The upper skin over the aft bay of a small underwater vehicle, one a year, rests on round frames of 135.95 mm radius at its ends. Two steel bands, 25 mm wide and 140.02 mm in inside radius, hold it down; their middles are 457 mm apart, and neighbouring skins share them. From the aft band's middle, a cross tunnel opens at 94 mm on both flanks at axis level. Its mouth is 108.8 mm long and reaches 58.4 mm above the axis, and a lower skin takes its other half. A magnetic key of 42 x 19 mm, whose holder hangs from the skin, sits at 324 mm, 23 degrees to starboard of the crown, and a 20 mm lifting pad at 457 mm on the crown. The bay floods, so air must escape on diving. In the sun the skin may warm by 30 degrees.

A flooded skin bears no pressure, only hands and flow, so 4 mm ABS is enough. A laminate would need a mould for one piece. Sheet can be cut flat with every opening in it, bent hot over a half-round form to 280 mm outside, and painted.

ABS grows by about 0.09 mm per metre and degree, or 1.2 mm here for 30 degrees. The shell is therefore 454 mm long and stops 1.5 mm short of each band's middle, which still leaves 11 mm under the steel. It is clamped and not screwed, so it can creep.

The tunnel takes half an oval out of each long edge, 110 mm long and 59 mm high, with its edge square to the skin for an even gap round the mouth. The key's slot is 43 x 20 mm. The forward end is notched for the lifting pad. Two 6 mm vents on the crown, one near each end, let the air out whether the vehicle dives nose up or nose down.

CAD program (CadQuery, mm):

```python
"""Aft deck shell."""

import math
import cadquery as cq

HULL_R = 140
SHELL_T = 4
SEAM = 0.2
END_GAP = 1.5  # room under the bands for the shells to grow in the sun
TAIL_X, AFT_X = 888, 1345
FRAME_T = 15
FACE = FRAME_T / 2
TUNNEL_REACH = 86.5
TUNNEL_X = TAIL_X + FACE + TUNNEL_REACH
VENT_D = 6
EYE_PAD = (20, 6)
PAD_HOLE = EYE_PAD[0] + 1
KEY_X = 1212
KEY_ANGLE = 113
KEY_L = 42
KEY_W = 19
MOUTH_OVAL = (55, 59)  # half length, half width
EYE_NOTCHES = [(AFT_X, 90, PAD_HOLE, PAD_HOLE)]
MOUTHS = [(TUNNEL_X, a, MOUTH_OVAL) for a in (0, 180)]
DECK_VENTS = [(x, 90, VENT_D, VENT_D) for x in (TAIL_X + 24, AFT_X - 40)]


def oval(half_length, half_width, start=90):
    """An opening along z whose edge stands square to a shell bent about x."""
    spread = math.tan(math.asin(half_width / HULL_R))
    wires = []
    for z in (start, HULL_R + 2):
        circle = cq.Wire.makeCircle(half_length, cq.Vector(0, 0, z), cq.Vector(0, 0, 1))
        stretch = cq.Matrix([[1, 0, 0, 0], [0, z * spread / half_length, 0, 0], [0, 0, 1, 0]])
        wires.append(circle.transformGeometry(stretch))
    return cq.Workplane(obj=cq.Solid.makeLoft(wires, True))


start, end, crown = TAIL_X, AFT_X, 90
ovals = MOUTHS
slots = EYE_NOTCHES + DECK_VENTS + [(KEY_X, KEY_ANGLE, KEY_L + 1, KEY_W + 1)]

upper_half = cq.Workplane("XY", origin=(0, 0, SEAM)).box(
    end - start, 3 * HULL_R, 2 * HULL_R, centered=(False, True, False)
)
part = (
    cq.Workplane("YZ", origin=(END_GAP, 0, 0))
    .circle(HULL_R)
    .circle(HULL_R - SHELL_T)
    .extrude(end - start - 2 * END_GAP)
    .intersect(upper_half)
)

for x, angle, size in ovals:
    opening = oval(*size).rotate((0, 0, 0), (1, 0, 0), angle - crown)
    part = part.cut(opening.translate((x - start, 0, 0)))

for x, angle, length, width in slots:
    sketch = cq.Workplane("XY", origin=(x - start, 0, HULL_R))
    sketch = sketch.slot2D(length, width) if length > width else sketch.circle(width / 2)
    slot = sketch.extrude(2 * SHELL_T, both=True)
    part = part.cut(slot.rotate((0, 0, 0), (1, 0, 0), angle - crown))

result = part
```
